On the turning deck of a welding robot, cables rise through a hole on the vertical axis and fan out; this hood protects them from spatter and knocks. Take the axis and the deck as datum, x forward, y left. The deck offers M5 threads at (-245, ±62) and (-40, -70) mm. A 130 mm square motor stands at (-78, 78), turned 45 degrees, and must lift out with the hood in place. Its own two leads, 12 and 6 mm thick, come out from under the hood to plugs on its rear right flank. Two cable bundles leave through the right side between x = -226 and -175, up to 32 mm high. Two leads rise through a 36 mm rubber sleeve at (16, 16), 80 mm up. A column starts at x = 56. Room is 100 mm high, 130 mm to the left and 106 mm to the right. The space inside may drain but needn't be sealed. Yearly need: 300.

The hood has to be stiff enough to be leaned on, and its shape is rounded with openings on three sides. I cast it in A356 in sand, with a 5 mm wall, rim down on one core. Pressing tools would not pay at 300 a year.

It runs from x = -280 to 50 and rises to about 84 mm, which puts the lead sleeve in its roof. The sides have draft, and only the rim, the openings and the screw wells are machined. A large notch, cut square to the motor, passes 3 mm from the motor's inner flank, so the motor lifts straight out. On the side of the plugs it leaves 35 mm, where the motor's leads come out. The metal is poured in at this notch, and the gate is milled away with it. The side opening is 67 mm wide and 42 mm high, which clears both bundles.

The three screws stand in posts inside the hood. Their heads sit in wells 30 mm above the deck, so M5 x 40 screws do, and nothing projects from the roof.

The part in FreeCAD (millimetres):

```python
"""Turret cover. Covers the cables where they rise through the deck. The origin is on the vertical axis, 224 below the deck."""

import math
import FreeCAD as App
import Part
from FreeCAD import Vector

STOCK = 3  # machining stock on castings
CLEARANCE = 5.5
SPOT_FACE = 10
TURRET_DECK = 224
J1_MODULE, J1_PINION_TEETH, J1_GEAR_TEETH, J1_MOTOR_ANGLE = 2, 26, 84, 135
TURRET_COVER = [(-280, -104, 105, 170, 270, 5, 221), (-200, -105, 112, 156, 286, 5, 221), (-100, -105, 112, 140, 302, 4.5, 221),
                (50, -102, 60, 134, 308, 4, 221)]


def spline(points, start, end):
    """The cubic curve through points, one apart in parameter, with these tangents at its ends."""
    last = len(points) - 1
    parts, ratios = [start], [0.0]
    for k in range(1, last):
        ratio = 1 / (4 - ratios[-1])
        parts.append(((points[k + 1] - points[k - 1]) * 3 - parts[-1]) * ratio)
        ratios.append(ratio)
    tangents = [end]
    for k in range(last - 1, -1, -1):
        tangents.append(parts[k] - tangents[-1] * ratios[k])
    tangents.reverse()
    poles = [points[0], points[0] + start * (1 / 3)]
    for k in range(1, last):
        poles.append(points[k] * 2 - points[k + 1] + (tangents[k] * 2 + tangents[k + 1]) * (1 / 3))
    poles += [points[-1] - end * (1 / 3), points[-1]]
    curve = Part.BSplineCurve()
    curve.buildFromPolesMultsKnots(poles, [4] + [1] * (last - 1) + [4], [float(k) for k in range(last + 1)], False, 3)
    return curve.toShape()


def section(x, y0, y1, z0, z1, n, mid, slope):
    """The outline across X at x, above mid: y0 to y1 wide at height mid, up to z1 high. n: 2 an ellipse, 3 full, 6 nearly square. It leans in from mid by slope, the draft."""
    y, half, high = (y0 + y1) / 2, (y1 - y0) / 2, z1 - mid
    lean = min(slope * abs(high), 0.6 * half)
    fine = []
    for k in range(401):
        t = k * math.pi / 400
        rise = abs(math.sin(t)) ** (2 / n) if 0 < k < 400 else 0
        fine.append(Vector(x, y + (half - lean * rise) * math.copysign(abs(math.cos(t)) ** (2 / n), math.cos(t)), mid + high * rise))
    run = [0.0]
    for a, b in zip(fine, fine[1:]):
        run.append(run[-1] + (b - a).Length)
    points, i = [fine[0]], 0
    for k in range(1, 12):
        s = run[-1] * k / 12
        while run[i + 1] <= s:
            i += 1
        points.append(fine[i] + (fine[i + 1] - fine[i]) * ((s - run[i]) / (run[i + 1] - run[i])))
    points.append(fine[-1])
    speed = run[-1] / 12 / math.hypot(lean, high)
    top = spline(points, Vector(0, -lean, high) * speed, Vector(0, -lean, -high) * speed)
    return Part.Wire([top, Part.makeLine(Vector(x, y0, mid), Vector(x, y1, mid))])


def rounded(s, depth):
    """Rows that close the end s over depth: flat with an edge of that radius."""
    x, y0, y1, z0, z1, n, mid = s
    out = []
    for f in (0.12, 0.2, 0.3, 0.4, 0.5, 0.6, 0.7, 0.8, 0.87, 0.93, 0.97, 0.99, 1):
        edge = abs(depth) * (1 - f)
        out.append((x + depth * (1 - math.sqrt(1 - f * f)), y0 + edge, y1 - edge, z0 + edge, z1 - edge, n, mid))
    return out


def even(rows):
    """Rows at even steps, on curves that pass through the given ones and never overshoot them: a loft through uneven sections bulges."""
    steps = [math.hypot(b[0] - a[0], max(abs(v - u) for u, v in zip(a[1:5], b[1:5]))) for a, b in zip(rows, rows[1:])]
    rates = [[(v - u) / h for u, v in zip(a, b)] for a, b, h in zip(rows, rows[1:], steps)]
    slopes = [rates[0], *([2 * p * q / (p + q) if p * q > 0 else 0 for p, q in zip(a, b)] for a, b in zip(rates, rates[1:])), rates[-1]]
    out, count = [], min(max(round(sum(steps) / 15), 20), 40)
    for i in range(count):
        s, k = i * sum(steps) / (count - 1), 0
        while k < len(steps) - 1 and s > steps[k]:
            s, k = s - steps[k], k + 1
        t, h = s / steps[k], steps[k]
        out.append([(1 + 2 * t) * (1 - t) ** 2 * a + t * (1 - t) ** 2 * h * p + t * t * (3 - 2 * t) * b + t * t * (t - 1) * h * q
                    for a, b, p, q in zip(rows[k], rows[k + 1], slopes[k], slopes[k + 1])])
    return out


def laid(rows, wall, depth):
    if wall:
        def slope(k, i):
            a, b = rows[max(k - 1, 0)], rows[min(k + 1, len(rows) - 1)]
            return (b[i] - a[i]) / (b[0] - a[0])

        rows = [(r[0], *(r[i] + wall * math.hypot(1, slope(k, i)) * (1 if i % 2 else -1) for i in range(1, 5)), *r[5:])
                for k, r in enumerate(rows)]
    for way in (1, -1):
        first, rest = (rows[0], rows[1:]) if way > 0 else (rows[-1], rows[-2::-1])
        first = (first[0] + way * wall, *first[1:])
        rows = (rounded(first, way * max(depth - wall, 1)) + rest)[::way]
    return even(rows)


def body(rows, wall=0.0, depth=16, draft=1.5):
    """The upper half of a smooth solid along X through rows (x, y0, y1, z0, z1, n, mid), with flat ends of edge radius depth.
    With wall: the room inside, which reaches 1 past mid."""
    rows = [(*r[:6], r[6] - bool(wall)) for r in laid(rows, wall, depth)]
    sections = []
    for k, r in enumerate(rows):
        a, b = rows[max(k - 1, 0)], rows[min(k + 1, len(rows) - 1)]
        steep = min(math.hypot(1, max(abs(b[1] - a[1]), abs(b[2] - a[2])) / (b[0] - a[0])), 4)
        sections.append(section(*r, math.tan(math.radians(draft)) * steep))
    return Part.makeLoft(sections, True, False, False, 8)


def oblong(x0, x1, y0, y1, r, height, at):
    """A block with rounded corners, drawn from the face at."""
    block = Part.makeBox(x1 - x0, y1 - y0, height, Vector(x0, y0, 0))
    corners = [e for e in block.Edges if abs(e.Vertexes[0].Z - e.Vertexes[-1].Z) > height / 2]
    return block.makeFillet(r, corners).transformed(at.toMatrix())


J1_MOTOR_R = J1_MODULE * (J1_PINION_TEETH + J1_GEAR_TEETH) / 2
J1_MOTOR_XY = (J1_MOTOR_R * math.cos(math.radians(J1_MOTOR_ANGLE)), J1_MOTOR_R * math.sin(math.radians(J1_MOTOR_ANGLE)))
LEAD_HOLE = 36
TURRET_COVER_SCREWS, GRIP = [(-245, -62), (-245, 62), (-40, -70)], 30
HOSE_NOTCH, J2_LEADS, J2_LEADS_TOP = (-233, -166), (16, 16), 304


def between_ends(wall):
    """Draft for the cover's flat ends."""
    rear_x, front_x = TURRET_COVER[0][0] + wall + 0.2, TURRET_COVER[-1][0] - wall - 0.2
    z0, z1 = TURRET_COVER[0][-1] - 5, 330
    lean = (z1 - z0) * math.tan(math.radians(1.2))
    profile = Part.makePolygon([Vector(rear_x, -200, z0), Vector(front_x, -200, z0), Vector(front_x - lean, -200, z1),
                                Vector(rear_x + lean, -200, z1), Vector(rear_x, -200, z0)])
    return Part.Face(profile).extrude(Vector(0, 400, 0))


def turret_cover_outer():
    return body(TURRET_COVER).common(between_ends(0))


def turret_cover_cores():
    posts = [Part.makeCone(10 - 110 * math.tan(math.radians(1)), 10, 110, Vector(x, y, 210)) for x, y in TURRET_COVER_SCREWS]
    core = body(TURRET_COVER, 5).common(between_ends(5))
    for post in posts:
        core = core.cut(post)
    return core


# rim
TURRET_COVER_CUTS = [Part.makeBox(338, 225, STOCK + 2, Vector(-284, -109, TURRET_DECK - STOCK - 2))]

# Turret cover screws: clearance holes and counterbores
for x, y in TURRET_COVER_SCREWS:
    TURRET_COVER_CUTS.append(Part.makeCylinder(SPOT_FACE / 2, 56, Vector(x, y, TURRET_DECK + GRIP)))
    TURRET_COVER_CUTS.append(Part.makeCylinder(CLEARANCE / 2, GRIP + 1, Vector(x, y, TURRET_DECK - 1)))

# motor notch
TURRET_COVER_CUTS.append(oblong(-68, 130, -90, 100, 12, 91,
                                App.Placement(Vector(*J1_MOTOR_XY, TURRET_DECK - 0.5), App.Rotation(Vector(0, 0, 1), J1_MOTOR_ANGLE))))

# J2 leads
TURRET_COVER_CUTS.append(Part.makeCylinder(LEAD_HOLE / 2, 14 + 8, Vector(*J2_LEADS, J2_LEADS_TOP - 14)))

# hose notch
TURRET_COVER_CUTS.append(oblong(*HOSE_NOTCH, TURRET_DECK - 20, TURRET_DECK + 42, 18, 39,
                                App.Placement(Vector(0, -70, 0), App.Rotation(Vector(1, 0, 0), 90))))

cover = turret_cover_outer().cut(turret_cover_cores())
for cut in TURRET_COVER_CUTS:
    cover = cover.cut(cut)

result = cover.removeSplitter()
Part.show(result)
```
